- A hard stop that ends the downward travel of a lift if its limit switch fails. Two stand side by side; 240 are needed a year.
- It stands on a gearbox lid, where an M4 screw comes up from below and reaches 7 mm into it.
- The lift's carriage comes down flat on it, and must stop 48 mm above the lid.
- The carriage's underside is flat from 11 mm inboard of the stop's axis to 25 mm outboard. A camera's foot comes within 16.5 mm of the axis.
- The motor's driver limits the push to 4 kN. The weight of the lift and its 100 kg load adds 1.1 kN. If the two stops differ slightly in height, one may take it all.

Only the length matters, so I take 14 mm bright bar of 6061, saw it, face it to 48 mm and tap one end. Nothing else needs cutting.

If one stop takes the whole 5.1 kN, the weakest place is the foot, where the broken edge and the M4 hole leave about 120 mm². That gives about 43 MPa, far below what 6061-T6 bears. At 48 mm long and 14 mm thick it will not buckle.

The M4 thread is 10 mm deep and only holds the stop in place, since the load presses it onto the lid. A radius of 7 mm keeps it wholly under the carriage's flat and 9.5 mm clear of the camera's foot.

CAD program (build123d, mm):

```python
"""Lift stop."""

from collections import namedtuple
from math import radians, tan
from build123d import *

Z = Vector(0, 0, 1)
LEAD_IN = 0.3  # the chamfer at the mouth of a reamed hole
CLEARANCE, BASE_T = 25, 5
RIM_Z = CLEARANCE + BASE_T
CARRIAGE_Z = 108
CASE_H = 25
GEAR_COVER_T = 5
GEAR_COVER_Z = RIM_Z + CASE_H
GEARBOX_Z = GEAR_COVER_Z + GEAR_COVER_T
PITCH = {2: 0.4, 2.5: 0.45, 3: 0.5, 4: 0.7, 5: 0.8, 6: 1, 8: 1.25}
CLEAR = {2: 2.4, 2.5: 2.9, 3: 3.4, 4: 4.5, 5: 5.5, 6: 6.6, 8: 9}
COUNTERBORE = {3: 6, 4: 8, 5: 10}
SUNK = 2.24  # a countersunk head, in diameters (ISO 10642)
Hole = namedtuple("Hole", "kind d at along depth pitch runout", defaults=(3,))  # runout: the pitches by which a blind hole is deeper than its thread
Turned = namedtuple("Turned", "outside inside edge", defaults=((), 0.5))


def facing(at, out):
    return Plane(at, z_dir=out).location


def holes(kind, d, spots, along, depth, z=None, pitch=None, **more):
    return [Hole(kind, d, Vector(spot) if z is None else Vector(*spot, z), along, depth, pitch or PITCH.get(d), **more) for spot in spots]


def drill_size(hole):
    return round(hole.d - hole.pitch, 2) if hole.kind in ("tapped", "blind") else CLEAR[hole.d] if hole.kind in ("clear", "sunk", "counterbored") else hole.d


def drill_depth(hole):
    """How far the drill's full diameter goes."""
    return hole.depth + {"blind": hole.runout * (hole.pitch or 0), "dowel": 1}.get(hole.kind, 0)


def spun(points):
    return Solid.revolve(Face(Wire.make_polygon([(r, 0, z) for r, z in points])), 360, Axis.Z)


def drill(rows):
    """Sinks a table of holes into the piece that is being built."""
    tools = []
    for hole in rows:
        r, deep = drill_size(hole) / 2, drill_depth(hole)
        mouth = {"sunk": [(SUNK * hole.d / 2, 0), (r, SUNK * hole.d / 2 - r)],
                 "counterbored": [(COUNTERBORE.get(hole.d, 0) / 2, 0), (COUNTERBORE.get(hole.d, 0) / 2, hole.d + 0.2), (r, hole.d + 0.2)],
                 "blind": [(hole.d / 2, 0), (hole.d / 2, hole.depth), (r, hole.depth)],
                 **dict.fromkeys(("reamed", "dowel"), [(r + LEAD_IN, 0), (r, LEAD_IN)])}.get(hole.kind, [(r, 0)])
        side = [(hole.d / 2, 0), (hole.d / 2, deep)] if hole.kind == "tapped" else [*mouth, (r, deep)]
        point = r / tan(radians(59)) if hole.kind in ("drilled", "dowel", "blind") else 0
        tools.append(facing(hole.at, hole.along) * spun([(0, 0), *side, (0, deep + point)]))
    add(tools, mode=Mode.SUBTRACT)


def length(shape):
    return sum(step[-1] for step in shape.outside)


def half_section(shape):
    """The corners (r, z) of a turned shape, up its outside and down its inside, with every outer square edge broken."""
    def side(steps):
        points, z = [], 0
        for *d, long in steps:
            points += [(d[0] / 2, z), (d[-1] / 2, z := round(z + long, 3))]
        return points

    ring = side(shape.outside) + side(shape.inside or [(0, length(shape))])[::-1]
    ring = [Vector(p) for p, q in zip(ring, ring[1:] + ring[:1]) if p != q]
    points = []
    for a, b, c in zip(ring[-1:] + ring, ring, ring[1:] + ring[:1]):
        turn = (b - a).normalized().cross((c - b).normalized()).Z
        size = min(shape.edge, (b - a).length * 0.4, (c - b).length * 0.4)
        if turn > 0.99 and b.X > 0 and size >= 0.2:
            points += [b + (a - b).normalized() * size, b + (c - b).normalized() * size]
        elif abs(turn) > 1e-6:
            points.append(b)
    return [(round(p.X, 3), round(p.Y, 3)) for p in points]


def turn(shape, z=0, mode=Mode.ADD):
    """Revolves a turned shape in the piece that is being built."""
    with BuildSketch(Plane.XZ) as section:
        Polygon(*[(r, z + h) for r, h in half_section(shape)], align=None)
    revolve(section.sketch, Axis.Z, mode=mode)


LIFT_STOP = Turned([(14, CARRIAGE_Z - GEARBOX_Z)])
LIFT_STOP_HOLES = holes("blind", 4, [(0, 0, 0)], Z, 10)
shape = LIFT_STOP
rows = LIFT_STOP_HOLES

with BuildPart() as part:
    turn(shape)
    if rows:
        drill(rows)

result = part.part
```
